This housing is the bending part of a robot's wrist. It swings ±135 degrees between two prongs and carries the tool's drive. Datum: where the bend axis (y, to the left) crosses the tool axis (x, forward).

- Prongs: 52 mm apart between their round bosses, which are 71 mm across and centred on the bend axis; 62 mm apart elsewhere. The fork's web is 84 mm behind the bend axis.
- Right: a reducer's output ring, 44 mm, face at y = -18, twelve M3 × 10 on a 32 mm circle, driven from the left. A seal, 61 × 4 mm, runs on the reducer's fixed 55 mm body.
- Left: a bearing, 47 × 7 mm, with a 47 × 4 mm seal outside it, on a fixed hub that reaches in to y = 14.
- Front, x = 52: the tool reducer, with a 42 mm pilot 8 mm deep and four M3 on a 52 mm circle. Behind it a bearing carrier: a 2.5 mm flange, then 25 mm diameter back to x = 19.5.
- Two mitre gears, 21.4 mm across, mesh at the centre in grease, which must be renewable.
- Peak 39 N m in bend. 7 kg load. Hosed daily, IP67.
- 1,500 a year.

Two crossing bores in a closed, greased shell call for a casting with a sand core. It is A356, gravity die cast, milled at the seats and painted. The mould parts along the middle plane, and both sides taper away from it.

The body is 50 mm wide, 1 mm clear of each prong's boss. Forward of x = 40 it widens to 56 mm for the tool reducer; this part swings 4.5 mm outside the bosses' rims and 3 mm clear of each prong. Its back is rounded to 34.5 mm, far from the fork's web.

A wall from y = -18 to -13 bolts to the reducer. The screw heads are sunk 1.5 mm and are reached through the left bore, 44 mm wide, before the bearing goes in. At 39 N m each screw carries 39 / 0.016 / 12 = 203 N, which friction holds.

The left seat is 11 mm deep, for bearing and seal. The front is bored 42 mm for 10.5 mm, the pilot plus the carrier's flange, then 25 mm to x = 16. A recess round the pilot takes an O-ring. The driven gear enters through the 25 mm bore with its carrier. M4 grease ports above and below let new grease push out the old.

The part in build123d (millimetres):

```python
"""Wrist housing."""

import math
from collections import namedtuple
from functools import cache
from build123d import *

FOREARM_LENGTH = 440
STOCK = 1.5
LEAD_IN = 0.5
CORD_SQUEEZE = 0.2
WASHER = 1
RING_FIT = 0.02
PITCH = {3: 0.5, 4: 0.7, 5: 0.8, 6: 1, 10: 1}
CLEARANCE = {3: 3.4, 4: 4.5, 5: 5.5, 6: 6.6, 10: 12}
COUNTERBORE = {3: 6, 4: 8, 5: 9.5}
X, Y, Z = Vector(1, 0, 0), Vector(0, 1, 0), Vector(0, 0, 1)


def side(y):
    """The plane of a link's side view (x, z) at y."""
    return Plane.XZ.offset(-y)


def level(z):
    return Plane.XY.offset(z)


def across(x):
    """The plane (y, z) at x."""
    return Plane.YZ.offset(x)


def polar(radius, degrees):
    return radius * math.cos(math.radians(degrees)), radius * math.sin(math.radians(degrees))


def tangents(chain):
    """The angle of the outward normal of the tangent from each circle to the next."""
    return [math.atan2(v - y, u - x) - math.acos((r - s) / math.hypot(u - x, v - y)) for (x, y, r), (u, v, s) in zip(chain, chain[1:] + chain[:1])]


def outline(plane, chain, inset=0.0, least=2):
    """The closed wire of a chain, moved inward by inset; a corner that would vanish keeps the least radius."""
    ways, arcs = tangents(chain), []
    for (x, y, r), come, go in zip(chain, ways[-1:] + ways, ways):
        turn = (go - come) % math.tau if r > 0 else -((come - go) % math.tau)
        middle, radius = come + turn / 2, r - inset
        if r > 0 and radius < min(r, least):
            back, radius = (min(r, least) - radius) / math.cos(turn / 2), min(r, least)
            x, y = x - back * math.cos(middle), y - back * math.sin(middle)
        arcs.append([plane.from_local_coords((x + radius * math.cos(a), y + radius * math.sin(a))) for a in (come, middle, go)])
    return Wire([e for arc, after in zip(arcs, arcs[1:] + arcs[:1]) for e in (Edge.make_three_point_arc(*arc), Edge.make_line(arc[2], after[0]))])


def oblong(x0, x1, y0, y1, r):
    return [(x0 + r, y0 + r, r), (x1 - r, y0 + r, r), (x1 - r, y1 - r, r), (x0 + r, y1 - r, r)]


def prism(planes, chain, *rows):
    """A straight-sided solid through rows of (place, inset)."""
    if len(rows) == 2 and rows[0][1] == rows[1][1]:
        return Solid.extrude(Face(outline(planes(rows[0][0]), chain, rows[0][1])), planes(rows[1][0]).origin - planes(rows[0][0]).origin)
    return Solid.make_loft([outline(planes(at), chain, inset) for at, inset in rows], ruled=True)


def slab(planes, chain, start, end, inset=0.0):
    return prism(planes, chain, (start, inset), (end, inset))


def spun(at, way, profile):
    """A solid of revolution from (radius, distance along way) points."""
    plane = Plane(at, z_dir=way)
    return Solid.revolve(Face(Wire.make_polygon([plane.from_local_coords((r, 0, z)) for r, z in profile])), 360, Axis(at, way))


def rod(at, way, d, start, end, taper=0.0):
    return spun(at, way, [(0, start), (d / 2, start), (d / 2 - taper * abs(end - start), end), (0, end)])


def ring(pcd, count, start=None):
    return [polar(pcd / 2, (180 / count if start is None else start) + 360 * k / count) for k in range(count)]


def corners(x, y):
    return [(x, y), (-x, y), (-x, -y), (x, -y)]


def left(y, x=0, z=0):
    """A plane that looks to the robot's left."""
    return Plane((x, y, z), X, Y)


def right(y, x=0, z=0):
    return Plane((x, -y, z), X, -Y)


def under(z, x=0, y=0):
    return Plane((x, y, z), X, -Z)


Screws = namedtuple("Screws", "plane points d length grip head", defaults=["ISO4762"])
Holes = namedtuple("Holes", "name plane points steps thread fit flat", defaults=[0, False, False])
Facing = namedtuple("Facing", "name plane chain height", defaults=[2 * STOCK])
Pocket = namedtuple("Pocket", "name plane chain height land", defaults=[2 * STOCK, 0])
Spigot = namedtuple("Spigot", "name plane d height tip", defaults=[0])  # tip is the height of an end that gets a lead-in
Keyseat = namedtuple("Keyseat", "name plane chain height")
Groove = namedtuple("Groove", "name plane d width depth")


def tapped(name, screws, through=0, plane=None):
    pitch = PITCH[screws.d]
    depth = math.ceil(screws.length - screws.grip + 2 * pitch)
    steps = [(screws.d, through)] if through else [(screws.d, depth), (screws.d - pitch, depth + 2 * pitch)]
    return Holes(name, plane or screws.plane, screws.points, steps, screws.d)


def cleared(name, screws, plane, depth, sunk=0):
    return Holes(name, plane, screws.points, [(COUNTERBORE.get(screws.d), sunk)] * bool(sunk) + [(CLEARANCE[screws.d], depth)])


def seat(name, plane, steps):
    return Holes(name, plane, [(0, 0)], steps, fit=True)


def tick(plane, start, end, depth=0.8):
    """A zero mark that is milled into a face."""
    return Pocket("zero mark", plane.offset(-depth), [(*start, 1.2), (*end, 1.2)], depth + 1.5)


def gland(bore, cord, below=0):
    """Diameter and depth of the recess for an O-ring that lies round a pilot."""
    return bore + 2.8 * cord, below + cord * (1 - CORD_SQUEEZE)


def machine(*features):
    """Cuts faces and holes into the part that is being built."""
    for feature in features:
        if isinstance(feature, (Facing, Pocket, Keyseat)):
            add(slab(feature.plane.offset, feature.chain, 0, feature.height), mode=Mode.SUBTRACT, clean=False)
            continue
        if isinstance(feature, Spigot):
            r = feature.d / 2
            end = [(r - LEAD_IN - feature.height + feature.tip, feature.height), (r, feature.tip - LEAD_IN)] if feature.tip else [(r, feature.height)]
            add(spun(feature.plane.origin, feature.plane.z_dir, [(r, 0), (r + 20, 0), (r + 20, feature.height), *end]), mode=Mode.SUBTRACT, clean=False)
            continue
        if isinstance(feature, Groove):
            add(spun(feature.plane.origin, feature.plane.z_dir, [(feature.d / 2 + r, z) for r, z in corners(feature.width / 2, feature.depth)]), mode=Mode.SUBTRACT, clean=False)
            continue
        tops = [-0.01] + [depth for _, depth in feature.steps]
        wall = [(d / 2, -z) for (d, depth), top in zip(feature.steps, tops) for z in (top, depth)]
        if feature.fit:
            wall[:1] = [(wall[0][0] + LEAD_IN + 0.01, 0.01), (wall[0][0], -LEAD_IN)]
        profile = [(0, 0.01), *wall, (0, wall[-1][1])]
        add([spun(feature.plane.from_local_coords(p), feature.plane.z_dir, profile) for p in feature.points], mode=Mode.SUBTRACT, clean=False)


WRIST_HALF = 25
WRIST_FACE = 52
WRIST_OUTLINE = [(0, 0, 34.5), (-4, -32, 6), (18, -30, 8), (44, -25, 4), (44, 25, 4)]
NOSE_D = 69
Reducer = namedtuple("Reducer", "size ratio torque peak od flange rear back body front cup out_d out_z bore shaft case_ring out_ring grams")
B_UNIT = Reducer(20, 50, 24, 39, 68, 3.5, 55, 1, 55, 17, 50.8, 44, 19, 12, 8, (62, 8, 3), (32, 12, 3), (125, 105, 105))
T_UNIT = Reducer(14, 50, 9, 23, 58, 4, 42, 8, 44, 14, 35, 38, 19, 12, 11, (52, 4, 3), (31.5, 8, 3), (135, 75, 50))  # high-torque teeth
B_HUB_Y = 33.5
B_SEAT = left(-B_HUB_Y - B_UNIT.flange, FOREARM_LENGTH)
T_SEAT = across(WRIST_FACE)
CARRIER_D = 25
CARRIER_FLANGE = 2.5
B_BEARING = (35, 47, 7)
B_SEAL = (55, 61, 4)
B_HUB_SEAL = (35, 47, 4)
T_CORD = (42, 1.5)
WRIST_WALL = 5
B_OUT_SCREWS = Screws(left(B_UNIT.out_z + B_SEAT.origin.Y), ring(*B_UNIT.out_ring[:2]), 3, 10, WRIST_WALL - 1.5)
NOSE_SCREWS = Screws(T_SEAT, ring(*T_UNIT.case_ring[:2]), 3, 25, 18)
GREASE_SCREW = Screws(under(-36.5, 2, 11.5), [(0, 0)], 4, 6, WASHER)
DRAIN_SCREW = GREASE_SCREW._replace(plane=level(32.5), points=[(2, -5)])


@cache
def wrist_skin():
    with BuildPart() as skin:
        add(prism(side, WRIST_OUTLINE, (-WRIST_HALF - STOCK, 0.7), (0, 0), (WRIST_HALF + STOCK, 0.7)))
        add(prism(side, oblong(41, WRIST_FACE + STOCK + 0.7, -30, 30, 2), (-28, 0.7), (0, 0), (28, 0.7)) & rod((0, 0, 0), X, NOSE_D + 1, 30, 60))
    return skin.part


def wrist_core():
    return spun((0, 0, 0), Y, [(0, -45), (20, -45), (20, -20), (8, -20), (8, -11), (20, -11), (20, 45), (0, 45)]) + spun((0, 0, 0), X, [(0, 0), (10.5, 0), (10.5, 32), (14, 32), (18, 36), (18, 70), (0, 70)])


WRIST_CUTS = [
    Pocket("right side", right(WRIST_HALF), oblong(-37, 40, -42, 42, 11), land=28),
    seat("seal seat and pilot", right(WRIST_HALF), [(B_SEAL[1], B_SEAL[2]), (B_UNIT.body + 2, 5.5), (B_UNIT.out_d, WRIST_HALF + B_OUT_SCREWS.plane.origin.Y)]),
    Pocket("left side", left(WRIST_HALF), oblong(-37, 40, -42, 42, 11), land=28),
    seat("bearing seat", left(WRIST_HALF), [(B_BEARING[1] - RING_FIT, B_BEARING[2] + B_HUB_SEAL[2]), (44, WRIST_HALF - B_OUT_SCREWS.plane.origin.Y - WRIST_WALL)]),
    cleared("B reducer", B_OUT_SCREWS, B_OUT_SCREWS.plane.offset(WRIST_WALL), WRIST_WALL + 1, WRIST_WALL - B_OUT_SCREWS.grip),
    tick(left(28), (43, 0), (49, 0)),
    Facing("front", T_SEAT, oblong(-35, 35, -35, 35, 1)),
    seat("seats of reducer and bearing carrier", T_SEAT, [gland(*T_CORD), (T_UNIT.rear, T_UNIT.back + CARRIER_FLANGE), (CARRIER_D, 36)]),
    tapped("nose", NOSE_SCREWS),
    tick(under(-37.5), (10, -17), (10, 4))._replace(name="groove"),
    *[cut for screw in (GREASE_SCREW, DRAIN_SCREW) for cut in (
        Holes("plug seat", screw.plane.offset(2.5), screw.points, [(9.5, 2.5)]),
        Holes("grease way", screw.plane, screw.points, [(4, 8), (3.3, 17)], 4))],
]
skin = wrist_skin()
core = wrist_core()
cuts = WRIST_CUTS

with BuildPart() as piece:
    add(skin)
    add(core, mode=Mode.SUBTRACT)
    machine(*cuts)

result = piece.part
```
